An oval, oil-filled transformer tank has two long flat sides, which its inner pressure would bulge near the bottom. Each side needs a stiffener on the inside.

- Wall: 3 mm steel. The inner face lies 139.5 mm from the tank's long centre plane over a straight of 486 mm, then runs into round ends of 139.5 mm radius.
- Place: about 150 mm above the base, 25 mm below the upper edge of this wall.
- Load: 31 kPa of gas and oil acts on the wall. About 312 mm of its height leans on this level, so 0.031 × 312 = 9.7 N per mm of length, outward.
- The windings are lowered in from above, and their paper collars reach 106.4 mm from the centre plane. Keep 10 mm clear of them.
- It stands in mineral oil at up to about 100 °C.
- Quantity: 3,000 a year, two in each tank.

The load is a long outward push on a thin wall, so I want depth at right angles to the wall. A flat bar of S235, laser cut from 8 mm plate and welded in on edge, gives that without any bending.

It is 20 mm deep. Together with some 60 mm of the wall it has a section modulus of about 1,036 mm³. With its ends held, it then sees 9.7 × 486²/12/1,036 = 184 MPa, against a yield of 235. By the same sum a bar 15 mm deep would reach about 300 MPa. The 20 mm still leave 13 mm to the windings' collars.

The bar is 610 mm long, so it runs 62 mm into each round end, where the shell carries pressure as plain tension. Its outer edge follows the curve there while the inner edge stays straight, and the depth fades from 20 to 5.5 mm. The support therefore does not stop abruptly where the flat side ends. Both sides take the same piece.

The part in FreeCAD (millimetres):

```python
"""Wall stiffener. Welded on edge inside a flat side of the lower band, which the oil's pressure would bulge; it runs out in the round ends.

The origin lies on the tank's upright centre line, level with the bar's underside, 145 mm above the base.
"""

import math

import FreeCAD as App
import Part
from FreeCAD import Vector

END_X, BAND_R = 243, 142.5  # centres and outside radius of the round ends
LOWER_BAND_T = 3
BORE_R = BAND_R - LOWER_BAND_T
STIFFENER_L = 610
STIFFENER_W = 20
STIFFENER_T = 8

x = STIFFENER_L / 2
y_low = BORE_R - STIFFENER_W

# the round ends cut the outer corners, from the top down to the short end faces
end_angle = math.acos((x - END_X) / BORE_R)
mid_angle = (end_angle + math.pi / 2) / 2
y_end = BORE_R * math.sin(end_angle)
x_mid = END_X + BORE_R * math.cos(mid_angle)
y_mid = BORE_R * math.sin(mid_angle)

right_arc = Part.Arc(Vector(x, y_end, 0), Vector(x_mid, y_mid, 0), Vector(END_X, BORE_R, 0))
left_arc = Part.Arc(Vector(-END_X, BORE_R, 0), Vector(-x_mid, y_mid, 0), Vector(-x, y_end, 0))

profile = Part.Wire([
    Part.LineSegment(Vector(-x, y_low, 0), Vector(x, y_low, 0)).toShape(),
    Part.LineSegment(Vector(x, y_low, 0), Vector(x, y_end, 0)).toShape(),
    right_arc.toShape(),
    Part.LineSegment(Vector(END_X, BORE_R, 0), Vector(-END_X, BORE_R, 0)).toShape(),
    left_arc.toShape(),
    Part.LineSegment(Vector(-x, y_end, 0), Vector(-x, y_low, 0)).toShape(),
])

result = Part.Face(profile).extrude(Vector(0, 0, STIFFENER_T))
Part.show(result)
```
